A sensor box hangs on the rear of a robot by four M5 studs through its own 2 mm aluminium front wall. Someone leaning on the box's far end would dish that wall under the nuts; this part prevents it.

From the middle of a 16 mm cable hole in the wall:
- Studs at ±16 mm across and ±35 mm in height. They stand 15 mm into the box, and each takes a 10 mm washer, 1 mm thick, and a lock nut 6.2 mm high.
- The side walls are 41 mm away on each side. The roof is 65 mm above and the floor 106 mm below.
- A grommet lines the cable hole.
- Worst load: 150 N sideways or down, 230 mm behind the wall.

It lies inside the sealed box. 150 a year.

The sideways push is the worse one, since the studs are only 32 mm apart across. It makes 150 × 230 = 34.5 N m, or about 1,080 N on two studs: 540 N under each nut. A 10 mm washer would dish a 2 mm wall at that.

I put a plate behind all four nuts. At 64 × 100 mm it reaches 16 mm past the studs sideways and 15 mm above and below, and stays 9 mm clear of the side walls. It is 4 mm thick, twice the wall. With washer and nut that uses 11.2 of the 15 mm of stud.

Its holes are 5.5 mm for the studs and 16 mm for the cable, in line with the wall's. The corners have 6 mm radii. It is flat 5052 sheet, laser-cut and tumbled, and bonded to the wall so that both bend as one. Inside the sealed box it needs no coating.

The model, in FreeCAD:

```python
"""Pod backing. Spreads the nuts' pull over the sensor box's front wall.

x runs across and y up, with the cable hole's middle at (-42, 57); z = 0 is the face under the nuts, and z = 4 lies on the wall.
"""

import FreeCAD as App
import Part
from FreeCAD import Vector

CLEAR = {2: 2.4, 3: 3.4, 4: 4.5, 5: 5.5, 6: 6.6, 8: 9}
POD_BOLTS = [(x, z) for x in (-58, -26) for z in (22, 92)]
POD_WAY = (-42, 57, 16)
BACKING = (64, 100)
BACKING_T = 4
hole = CLEAR[5]
thickness = BACKING_T

corner = Vector(POD_WAY[0] - BACKING[0] / 2, POD_WAY[1] - BACKING[1] / 2, 0)
plate = Part.makeBox(BACKING[0], BACKING[1], thickness, corner)
upright = [e for e in plate.Edges if e.BoundBox.ZLength > thickness / 2]
plate = plate.makeFillet(6, upright)

holes = [Part.makeCylinder(POD_WAY[2] / 2, thickness + 2, Vector(POD_WAY[0], POD_WAY[1], -1))]
for x, y in POD_BOLTS:
    holes.append(Part.makeCylinder(hole / 2, thickness + 2, Vector(x, y, -1)))
plate = plate.cut(holes)

result = plate
Part.show(result)
```
